This is the right half of the landing gear of a quadcopter that weighs 3.35 kg laden; 120 are needed a year. Measured from the centre of the belly plate's underside (x forward, y left, z up), the ground is at z = -117 and the body's flank at y = -38. M3 threads wait above (-62, -32.5), (45, -32.5), (0, -22.5) and (-80, -22.5). A screw head 5.7 mm across and 1.7 high stands out at (-95, -32.5), and a slim ball-ended key must reach screws above (±14.5, -26.5). The plate has a round hatch 41 mm across at its centre, less a land of 6.5 mm radius that it keeps round the screw at (0, -22.5); through this hatch the arms' plugs, 9 mm thick, must come out. The feet should stand at least 70 mm from the centreline and 170 mm apart; one may take 100 N in a hard landing. A camera swings within 62 mm of the vertical through x = 78, y = 0, below z = -10. An aerial 40 × 8 × 1 mm with a 1.1 mm lead must sit at least 40 mm below the plate.

Two legs and the rail between them are one PA12 print, so no joint lies where the bending is greatest. It is sintered on its side, which lays the legs within 23° of the layers.

The legs splay 24°. A foot load of 100 N then acts 48 mm outside the front root and 40 mm ahead of it. On a section of about 19 × 10 mm that gives 15 + 7 = 22 MPa, half of the nylon's strength. The roots have 14 mm radii.

The rail is 8 mm high and thins to 5.5 mm at its front end, above the camera's sweep. Two lugs reach inboard to the screws at y = -22.5, which take the moment of the splay. All four screw heads seat 4 mm below the plate. The rail has a pocket for the screw head and notches for the key. The aerial lies in a bed 1.2 mm deep in the rear leg's inner face, with a groove for its lead.

The part in build123d (millimetres):

```python
"""Right leg frame."""

import functools
import math
from build123d import *

CLEAR = {2: 2.2, 2.5: 2.7, 3: 3.4}  # clearance holes
PRINT_PLAY = 0.4  # of a seat in sintered nylon, which strays by 0.25
BELLY_Z = 117
NOSE_X, NOSE_HALF, TAIL_X, TAIL_HALF, HALF = 120.5, 29, -151.5, 27, 38
TAPER_FORE, TAPER_AFT = 72, -88  # the flanks are parallel between these
NOSE_EDGE_R = 3
CHASSIS_FORE = 52
GIMBAL_BAY_R = 38
BOSS_Y = 32.5
LUG_X, HORN_X = (-95, -62, 0), 45
LUG_HOLES = [(x, side * BOSS_Y) for x in LUG_X for side in (1, -1)]
HORN_HOLES = [(HORN_X, side * BOSS_Y) for side in (1, -1)]
BELLY_HOLES = LUG_HOLES[:2]
RAIL_HOLES = LUG_HOLES[2:4] + HORN_HOLES
KEY_HOLE = 4
RAIL_H, RAIL_W, LEG_SPLAY, LEG_EDGE_R, LEG_ROOT_R = 8, 11, 24, 2.2, 14
RAIL_TAPER_X, RAIL_TIP_H = 30, 5.5
LEGS = [(-1, 19, 15.5, RAIL_W, 20.3), (-87.5, 20, 17.5, 13, -31.5)]  # x at the root, width at the root and at the foot, thickness, sweep forward
LEG_SCREW_SEAT, LEG_SCREW_BORE, HEAD_POCKET = 4, 7.4, (6.5, 2.2)
LEG_LUG_X = (0, -80)
LEG_LUG_Y = 22.5
LEG_LUG_W = 22
LEG_LUG_EDGE = 8
LEG_LUG_R = (7.5, 3)  # the front lug is rounded, to let the arms' plugs out of the hatch
FORE_LEG_HOLES, AFT_LEG_HOLES = ([(x, side * LEG_LUG_Y) for side in (1, -1)] for x in LEG_LUG_X)
ANTENNA = (40, 8, 1)
ANTENNA_DROP = 55
ANTENNA_SINK = 1.2
COAX_GROOVE = 1.5
COAX_DROP = 14
ARM_ANGLES = (-45, 135, 45, -135)
TUBE_ROOT = 21
CLAMP_L = 16
CLAMP_PITCH = 17
CLAMP_R = TUBE_ROOT + CLAMP_L / 2
PAN_X = 78
ADD, CUT, COMMON = Mode.ADD, Mode.SUBTRACT, Mode.INTERSECT
STANDING = (Align.CENTER, Align.CENTER, Align.MIN)
SIDES = (1, -1)
Z = Vector(0, 0, 1)


def outline(points, plane=Plane.XY):
    with BuildSketch(plane) as sketch:
        with BuildLine():
            Polyline(*points, close=True)
        make_face()
    return sketch.sketch


def block(x, y, z, mode=ADD):
    """A box between two values along each axis."""
    with Locations((sum(x) / 2, sum(y) / 2, sum(z) / 2)):
        Box(abs(x[1] - x[0]), abs(y[1] - y[0]), abs(z[1] - z[0]), mode=mode)


def rods(starts, way, d, length, mode=ADD):
    """Bosses or holes from each start along a way."""
    with Locations(*[Plane(start, z_dir=way) for start in starts]):
        Cylinder(d / 2, length, align=STANDING, mode=mode)


def posts(points, d, z0, z1, mode=ADD):
    rods([(x, y, z0) for x, y in points], Z, d, z1 - z0, mode)


def plan(z, inset=0):
    """The fuselage seen from above."""
    with BuildSketch(Plane.XY.offset(z)) as sketch:
        with BuildLine():
            for side in SIDES:
                TangentArc((TAPER_AFT, side * HALF), (TAIL_X, side * TAIL_HALF), tangent=(-1, 0))
                Line((TAPER_AFT, side * HALF), (TAPER_FORE, side * HALF))
                TangentArc((TAPER_FORE, side * HALF), (NOSE_X, side * NOSE_HALF), tangent=(1, 0))
            Line((TAIL_X, -TAIL_HALF), (TAIL_X, TAIL_HALF))
            Line((NOSE_X, -NOSE_HALF), (NOSE_X, NOSE_HALF))
        make_face()
        fillet(sketch.vertices().group_by(Axis.X)[-1], NOSE_EDGE_R)
        if inset:
            offset(amount=-inset, kind=Kind.INTERSECTION)
    return sketch.sketch


def arm_point(angle, r, across, z):
    """A point given along and across an arm."""
    return Vector(r, across, z).rotate(Axis.Z, angle)


CLAMP_HOLES = [tuple(arm_point(angle, CLAMP_R, side * CLAMP_PITCH / 2, 0))[:2] for angle in ARM_ANGLES for side in SIDES]


def rail_section(z, width=RAIL_W):
    """The strip along the right flank."""
    with BuildSketch(Plane.XY.offset(z)) as strip:
        add(plan(0))
        with Locations((0, width)):
            add(plan(0), mode=CUT)
        with Locations((TAIL_X, -TAIL_HALF / 2)):
            Rectangle(CHASSIS_FORE - TAIL_X, HALF, align=(Align.MIN, Align.MAX), mode=COMMON)
    return strip.sketch


def leg(root_x, root_w, foot_w, thickness, sweep):
    """A right leg: the rail's strip carried down along the leg, and trimmed to its side view."""
    drop, lean = BELLY_Z - RAIL_H, math.tan(math.radians(sweep))
    way = Vector(lean, -math.tan(math.radians(LEG_SPLAY)), -1)
    crotch, reach = 0.5 - RAIL_H, 40
    with BuildPart() as body:
        with Locations(way * -RAIL_H):
            strip = add(rail_section(-RAIL_H, thickness), mode=Mode.PRIVATE)
        extrude(strip, amount=(way * BELLY_Z).length, dir=way)
        with BuildSketch(Plane.XZ) as side_view:
            foot_x = root_x + lean * drop
            add(outline([(root_x - reach, 0), (root_x - reach, crotch), (root_x - root_w / 2, crotch), (foot_x - foot_w / 2, -BELLY_Z), (foot_x + foot_w / 2, -BELLY_Z),
                         (root_x + root_w / 2, crotch), (root_x + reach, crotch), (root_x + reach, 0)]))
            fillet([v for v in side_view.vertices() if abs(v.Y - crotch) < 0.1 and abs(v.X - root_x) < root_w], LEG_ROOT_R)
        extrude(amount=BELLY_Z, mode=COMMON)
        fillet([e for e in body.edges() if e.length > drop / 2 and abs(e.center().X - root_x - lean * (crotch - e.center().Z)) > foot_w / 3], LEG_EDGE_R)
        block((-2 * NOSE_X, NOSE_X), (-BELLY_Z, 0), (-RAIL_H, 1), CUT)
    return body.part


def leg_face(side, drop):
    """A place on the inner face of a rear leg, so far under the rail: x runs down the leg, and z out of the face."""
    root_x, _, _, thickness, sweep = LEGS[1]
    splay = math.tan(math.radians(LEG_SPLAY))
    way = Vector(math.tan(math.radians(sweep)), side * splay, -1)
    return Location(Plane(Vector(root_x, side * (HALF - thickness), -RAIL_H) + way * drop, x_dir=way, z_dir=(0, -side, -splay)))


@functools.cache
def make_right_leg_frame():
    holes, heads, keys = ([(x, y) for x, y in points if y < 0] for points in (RAIL_HOLES + FORE_LEG_HOLES + AFT_LEG_HOLES, BELLY_HOLES, CLAMP_HOLES))
    antenna, coax = leg_face(-1, ANTENNA_DROP), leg_face(-1, COAX_DROP)
    with BuildPart() as frame:
        extrude(rail_section(-RAIL_H), amount=RAIL_H)
        for row in LEGS:
            add(leg(*row))
        # The rail is as thick as the rear leg where that meets it, and runs out toward the nose
        root_x, _, _, thickness, _ = LEGS[1]
        with BuildSketch(Plane.XY.offset(-RAIL_H)):
            add(rail_section(0, thickness))
            with Locations((root_x, 0)):
                Rectangle(4 * LEG_ROOT_R, 2 * HALF, mode=COMMON)
        extrude(amount=RAIL_H)
        with BuildSketch(Plane.XY.offset(-RAIL_H)):  # lugs
            for x, r in zip(LEG_LUG_X, LEG_LUG_R):
                with Locations((x, -LEG_LUG_Y)):
                    RectangleRounded(LEG_LUG_W, 2 * LEG_LUG_EDGE, r)
        extrude(amount=RAIL_H)
        extrude(outline([(RAIL_TAPER_X, -RAIL_H), (CHASSIS_FORE, -RAIL_TIP_H), (CHASSIS_FORE, -RAIL_H)], Plane.XZ), amount=HALF, both=True, mode=CUT)
        posts([(PAN_X, 0)], 2 * GIMBAL_BAY_R, -RAIL_H, 0, CUT)
        posts(holes, CLEAR[3], -RAIL_H, 0, CUT)
        posts(holes, LEG_SCREW_BORE, -BELLY_Z, -LEG_SCREW_SEAT, CUT)
        posts(heads, HEAD_POCKET[0], -HEAD_POCKET[1], 0, CUT)
        posts(keys, KEY_HOLE + PRINT_PLAY, -RAIL_H - 1, 0, CUT)
        # Bed of the antenna and groove of its feed
        with Locations(antenna):
            Box(ANTENNA[0] + 1, ANTENNA[1] + 0.6, 2 * ANTENNA_SINK, mode=CUT)
        with Locations(coax):
            Box((antenna.position - coax.position).length, COAX_GROOVE, 2 * COAX_GROOVE, align=(Align.MIN, Align.CENTER, Align.CENTER), mode=CUT)
    return frame.part


result = make_right_leg_frame()
```
